- Carries a drone's autopilot on soft dampers, away from the rotors' vibration.
- Autopilot: 44 x 62 mm, flat underside, 45 g, with all its sockets on top.
- Dampers: four silicone balls at (±20, ±36) from the centre. Each has a neck that snaps into a 6 mm hole in sheet 2 mm thick.
- Room: neighbouring units begin at y = ±50, and cables rise past x = ±29. The deck is 8 mm below.
- The autopilot's sensors must not shift against the tray.
- 100 a year. Indoors of the aircraft, dry, warm.

This is a plate between four balls and a box, and the balls set its thickness: 2 mm. Phenolic laminate of that thickness is stiff enough for 45 g by a wide margin, and it routs cleanly to shape.

The outline is 54 x 86 mm. That leaves 4 mm of material outside the damper holes at the sides and at the ends, and keeps the tray off the cables and the units next to it. The dampers stand about 1 mm clear of the autopilot's ends, so they can be pressed in with it in place.

I cut a window of 27 x 43 mm in the middle for lightness. It leaves a border of 8.5 to 9.5 mm under the autopilot, all the way round, for double-sided tape. Tape holds a flat box without play and adds no screws near the sensors.

CAD program (FreeCAD, mm):

```python
"""Autopilot tray."""

import FreeCAD as App
import Part
from FreeCAD import Vector

CORNERS = [(1, -1), (1, 1), (-1, 1), (-1, -1)]   # signs of x and y at the four dampers
PLATE_T = 2
PLATE_R = 3
TRAY_W = 54
TRAY_L = 86
DAMPER_HOLE = 6
DAMPERS = [(sx * 20, sy * 36) for sx, sy in CORNERS]


def rounded_plate(width, length, radius):
    box = Part.makeBox(width, length, PLATE_T, Vector(-width / 2, -length / 2, 0))
    upright = [e for e in box.Edges if e.BoundBox.ZLength > PLATE_T / 2]
    return box.makeFillet(radius, upright)


tray = rounded_plate(TRAY_W, TRAY_L, 6)
tray = tray.cut(rounded_plate(TRAY_W / 2, TRAY_L / 2, PLATE_R))
for x, y in DAMPERS:
    tray = tray.cut(Part.makeCylinder(DAMPER_HOLE / 2, PLATE_T, Vector(x, y, 0)))

result = tray
Part.show(result)
```
